Cover a door's cut-out and carry a 690 V breaker's rotary handle: insulating, flame-retardant, IP54, 20,000 a year, within 110 square. Sizes in mm. Origin: handle axis at the rear cover's back, 1.35 off the door; x right, y up, z out.

- Door: 50 hole, four 4.2 screws on a 65 square; a 2 thick foam gasket is squeezed into the 1.35 gap.
- Lever: 20 journal, 20x2 O-ring, skirt from z 16.2, 6 detent ball at (0, 21).
- Socket: flange z 10 to 13; two opposite lugs, 5 wide, to 20.5 radius, at 135° when OFF. Stop them 15° back and 93° clockwise, at 8 N m.
- Lock pin: 5, at (-18, 0), 444 N sideways, above a 5.3 plunger with a 3x1.5 O-ring.
- Interlock plate: 59.5x44 about (-1.1, -0.5), z 1.6 to 4, lies turned by 25° and slides 5.5 that way, against a spring 4.2 across and 17 long.
- Release tab: 4.4, tool-pushed rightward, y -7.5, z 5.1, sealed by a foam washer 8 across and 3 thick.
- Rear cover: 90.6 square, 1.5 thick, two screws at (0, ±32).

One piece has to insulate, seal and take the handle's loads, so I mould it in a V0 grade of PA6-GF30. The shell is 96 mm square and 16 mm deep, with 2.4 mm walls drafted by 1°.

Four bosses stand 1.35 mm behind the rim and land on the door, so the screws cannot close that gap. Their holes are blind: neither water nor steel comes through to the front.

A 2.4 mm face is too thin for a seal and a bearing. A 7.5 mm long collar holds both: a 23.2 mm gland that squeezes the O-ring's 2 mm cord to 1.6 mm, then 4.8 mm of bearing bore.

Two curved stops at 18.5 mm radius share the torque: 8 / (2 × 0.0185) = 216 N each. The lock pin's bore runs on into a boss that guides the plunger. Ribs guide the interlock plate, and an inner wall, with the tab's foam washer stuck to it, shuts off the tool's notch.

The part in FreeCAD (millimetres):

```python
"""Escutcheon."""

from math import radians, tan

import FreeCAD as App
import Part
from FreeCAD import Vector

ON, PAST_ON, RESET = 90, 3, 15  # clockwise to ON, on to the stop, and back past OFF
RELEASE = 5.5
PLATE, PLATE_T, PLATE_EDGE, DRAFT = 96, 16, 0.6, 1
WALL, RIB, RIB_L, RIB_DRAFT, LEDGES = 2.4, 1.4, 5, 0.5, (-16, 25)
CEILING = PLATE_T - WALL
FIELD, GROOVE, GROOVE_DEPTH, LABEL, LABEL_Y = 28.3, 1, 0.7, (92, 10, 0.3), 41
OFF_MARK_X, OFF_MARK_R, ON_MARK_Y, ON_MARK_L, MARK_W = -37, 3.7, 32.5, 5, 1.4
BEARING = 20.3
COLLAR_D = 26.4
COLLAR_H = 7.5
THRUST_D = 28
THRUST_Z = 13.2
GLAND_D = 23.2
GLAND_H = 2.7
LEAD_IN = 0.3
STOP_R, STOP_W, STOP_LUG, STOP_ANGLE = 18.5, 3, (41, 5), 135
DOOR_PITCH = 65
DOOR_GAP = 1.35
COVER_SCREWS = [(0, 32), (0, -32)]
DOOR_SCREWS = [(x * DOOR_PITCH / 2, y * DOOR_PITCH / 2) for x in (-1, 1) for y in (-1, 1)]
DOOR_BOSS, COVER_BOSS = (8.8, 3.5), (6.4, 2.4)  # outside and pilot hole
THIN = 1.5
LATCH_Z = 1.6
LATCH_T = 2.4
LATCH_PLAY = 0.3
LATCH_FACE = LATCH_Z + LATCH_T
LATCH_LEFT, LATCH_RIGHT, LATCH_HALF = -31, 28.5, 22
SLANT = 25  # the interlock plate and its slide are turned by this from x
SLIDE = App.Placement(Vector(0, 0, 0), App.Rotation(Vector(0, 0, 1), SLANT))
TAB_Y = -7.5
TAB_Z = 5.1
NOTCH = 5
BULKHEAD_X = -39.2
BULKHEAD = (1.8, 9)
TAB_HOLE = 4.8
LATCH_SPRING = (0.4, 4.2, 17)  # wire, outside, fitted; one each for plate and plunger
SPRING_BAY = 5
PLUNGER_STOP = 4.6
FLANGE_T = 3
END_PLAY = 0.2
FLANGE_Z = THRUST_Z - END_PLAY
LOCK_X = -18
LOCK_HOLE = 5.5
LOCK_BOSS = 8.6
DETENT_Y = 21
DIMPLE = (4.4, 1.1)
ORIGIN = Vector(0, 0, 0)
UP = Vector(0, 0, 1)


def lean(depth, angle):
    return depth * tan(radians(angle))


def rectangle(width, height, x, y, z):
    w, h = width / 2, height / 2
    corners = [(x - w, y - h), (x + w, y - h), (x + w, y + h), (x - w, y + h), (x - w, y - h)]
    return Part.makePolygon([Vector(px, py, z) for px, py in corners])


def rounded_square(size, radius, z):
    c = size / 2 - radius
    corners = ((c, c, 0), (-c, c, 90), (-c, -c, 180), (c, -c, 270))
    arcs = [Part.makeCircle(radius, Vector(x, y, z), UP, a, a + 90) for x, y, a in corners]
    lines = [Part.makeLine(arcs[i - 1].Vertexes[-1].Point, arcs[i].Vertexes[0].Point) for i in range(4)]
    return Part.Wire([edge for pair in zip(lines, arcs) for edge in pair])


def tapered_square(size, radius, height):
    """A rounded square drawn up from z = 0, narrowing by the plate's draft."""
    d = lean(height, DRAFT)
    return Part.makeLoft(
        [rounded_square(size, radius, 0), rounded_square(size - 2 * d, radius - d, height)], True, True
    )


def drafted(width, height, x, y, end, angle=RIB_DRAFT):
    """A rectangle drawn along z from the ceiling down to end, narrowing by the draft angle."""
    d = lean(CEILING - end, angle)
    return Part.makeLoft(
        [rectangle(width - 2 * d, height - 2 * d, x, y, end), rectangle(width, height, x, y, CEILING)], True, True
    )


def rim_notch():
    """The way in for a tool, to the release tab."""
    depth = WALL + 0.5
    x = -PLATE / 2 - depth
    r = NOTCH / 2
    foot = r + lean(TAB_Z, 4)
    start, end = Vector(x, TAB_Y + r, TAB_Z), Vector(x, TAB_Y - r, TAB_Z)
    arc = Part.Arc(start, Vector(x, TAB_Y, TAB_Z + r), end).toShape()
    sides = Part.makePolygon([end, Vector(x, TAB_Y - foot, 0), Vector(x, TAB_Y + foot, 0), start])
    return Part.Face(Part.Wire([arc] + sides.Edges)).extrude(Vector(2 * depth, 0, 0))


def tab_bore():
    return Part.makeCylinder(TAB_HOLE / 2, PLATE / 2, Vector(BULKHEAD_X + 1, TAB_Y, TAB_Z), Vector(-1, 0, 0))


inside = PLATE / 2 - WALL
root = RIB / 2 - lean(CEILING - LATCH_FACE, RIB_DRAFT)
left, right = LATCH_LEFT - root, LATCH_RIGHT + RELEASE + root

plate = tapered_square(PLATE, 2 * PLATE_EDGE, PLATE_T)
plate = plate.cut(tapered_square(2 * inside, 2 * PLATE_EDGE, CEILING))
plate = plate.makeFillet(PLATE_EDGE, [e for e in plate.Edges if e.BoundBox.ZMin > CEILING - 0.1])

# Face: four grooves round the field, the two position marks, the label recess
floor = PLATE_T - GROOVE_DEPTH
groove = Part.makeBox(GROOVE, PLATE, GROOVE_DEPTH, Vector(FIELD - GROOVE / 2, FIELD - PLATE, floor))
grooves = groove.multiFuse([groove.rotated(ORIGIN, UP, a) for a in (90, 180, 270)])
grooves = grooves.cut(Part.makeBox(PLATE, PLATE, GROOVE_DEPTH, Vector(-PLATE / 2, LABEL_Y - LABEL[1] / 2, floor)))
off_mark = Part.makeCylinder(OFF_MARK_R, GROOVE_DEPTH, Vector(OFF_MARK_X, 0, floor))
off_mark = off_mark.cut(Part.makeCylinder(OFF_MARK_R - MARK_W, GROOVE_DEPTH, Vector(OFF_MARK_X, 0, floor)))
on_mark = Part.makeBox(MARK_W, ON_MARK_L, GROOVE_DEPTH, Vector(-MARK_W / 2, ON_MARK_Y - ON_MARK_L / 2, floor))
plate = plate.cut([grooves, off_mark, on_mark])
plate = plate.cut(Part.makeBox(*LABEL, Vector(-LABEL[0] / 2, LABEL_Y - LABEL[1] / 2, PLATE_T - LABEL[2])))

# Bosses for the cover; guides and stops of the interlock plate; a bay for its spring
r = COVER_BOSS[0] / 2
bosses = [
    Part.makeCone(r - lean(CEILING - THIN, RIB_DRAFT), r, CEILING - THIN, Vector(x, y, THIN)) for x, y in COVER_SCREWS
]
guide_y = LATCH_HALF + LATCH_PLAY + root
stop_y = LATCH_HALF - RIB_L / 2 + root
bay_x = LATCH_RIGHT + LATCH_SPRING[2] + root
ribs = [drafted(right - left + RIB, RIB, (left + right) / 2, s * guide_y, THIN) for s in (-1, 1)]
ribs += [drafted(RIB, RIB_L, x, s * stop_y, THIN) for x in (left, right) for s in (-1, 1)]
ribs.append(drafted(RIB, SPRING_BAY + 2 * RIB, bay_x, 0, THIN))
ribs += [drafted(RIB_L, RIB, bay_x - RIB_L / 2, s * (SPRING_BAY + RIB) / 2, THIN) for s in (-1, 1)]
# in front of the interlock plate
ledges = [drafted(RIB, RIB_L, x, s * stop_y, LATCH_FACE + LATCH_PLAY) for x in LEDGES for s in (-1, 1)]
plate = plate.multiFuse(bosses + [rib.transformed(SLIDE.toMatrix()) for rib in ribs + ledges]).removeSplitter()

# A wall down to the gasket shuts the tab's notch off from the inside
wall_x = BULKHEAD_X - BULKHEAD[0] / 2
arm_l = wall_x + inside + 1
bulkhead = [drafted(BULKHEAD[0], BULKHEAD[1], wall_x, TAB_Y, 0)]
bulkhead += [drafted(arm_l, RIB, wall_x - arm_l / 2, TAB_Y + s * (BULKHEAD[1] - RIB) / 2, 0) for s in (-1, 1)]
plate = plate.multiFuse(bulkhead).removeSplitter()
plate = plate.cut([rim_notch(), tab_bore()])

# bosses for the door
r = DOOR_BOSS[0] / 2
plate = plate.multiFuse([
    Part.makeCone(r - lean(PLATE_T, RIB_DRAFT), r, CEILING + DOOR_GAP, Vector(x, y, -DOOR_GAP)) for x, y in DOOR_SCREWS
]).removeSplitter()
for places, (_, pilot), z in ((DOOR_SCREWS, DOOR_BOSS, -DOOR_GAP), (COVER_SCREWS, COVER_BOSS, 0)):
    plate = plate.cut([
        Part.makeCone(pilot / 2, pilot / 2 - lean(PLATE_T, RIB_DRAFT), PLATE_T - 0.7 * WALL - z, Vector(x, y, z))
        for x, y in places
    ])

# Two curved stops for the socket's lugs
stop_z = FLANGE_Z - FLANGE_T - END_PLAY
stop_h = CEILING - stop_z
d = lean(stop_h, RIB_DRAFT)
outer, inner = STOP_R + STOP_W / 2, STOP_R - STOP_W / 2
ring = Part.makeCone(outer - d, outer, stop_h, Vector(0, 0, stop_z))
ring = ring.cut(Part.makeCone(inner + d, inner, stop_h, Vector(0, 0, stop_z)))
ring = ring.rotated(ORIGIN, UP, 90)  # keeps the seams out of the stops
for turn in (RESET, -ON - PAST_ON):
    slot = drafted(PLATE, STOP_LUG[1], 0, 0, stop_z, -RIB_DRAFT)
    ring = ring.cut(slot.rotated(ORIGIN, UP, STOP_ANGLE + turn))
stops = sorted(ring.Solids, key=lambda s: s.Volume)[:2]
plate = plate.multiFuse(stops).removeSplitter()

# Bore for lock pin and plunger, and the detent's dimple
lock = Vector(LOCK_X, 0, PLUNGER_STOP)
plate = plate.fuse(Part.makeCone(LOCK_BOSS / 2, LOCK_BOSS / 2 + 0.1, CEILING - PLUNGER_STOP, lock)).removeSplitter()
plate = plate.cut(Part.makeCone(LOCK_HOLE / 2 + 0.1, LOCK_HOLE / 2, PLATE_T - PLUNGER_STOP, lock))
plate = plate.cut(Part.makeCone(LOCK_HOLE / 2 + LEAD_IN, LOCK_HOLE / 2, 2 * LEAD_IN, lock))
plate = plate.cut(
    Part.makeCone(
        DIMPLE[0] / 2 - lean(DIMPLE[1], 40), DIMPLE[0] / 2, DIMPLE[1], Vector(0, DETENT_Y, PLATE_T - DIMPLE[1])
    )
)

# Thrust face, bearing collar and O-ring gland
thrust = Vector(0, 0, THRUST_Z)
plate = plate.multiFuse([
    Part.makeCylinder(THRUST_D / 2, WALL, thrust),
    Part.makeCone(COLLAR_D / 2, COLLAR_D / 2 - 0.2, COLLAR_H, thrust),
]).removeSplitter()
plate = plate.cut(Part.makeCone(BEARING / 2, BEARING / 2 + lean(COLLAR_H, RIB_DRAFT), COLLAR_H, thrust))
plate = plate.cut(Part.makeCylinder(GLAND_D / 2, GLAND_H, thrust))
plate = plate.cut(Part.makeCone(GLAND_D / 2 + LEAD_IN, GLAND_D / 2, 2 * LEAD_IN, thrust))

result = plate.removeSplitter()
Part.show(result)
```
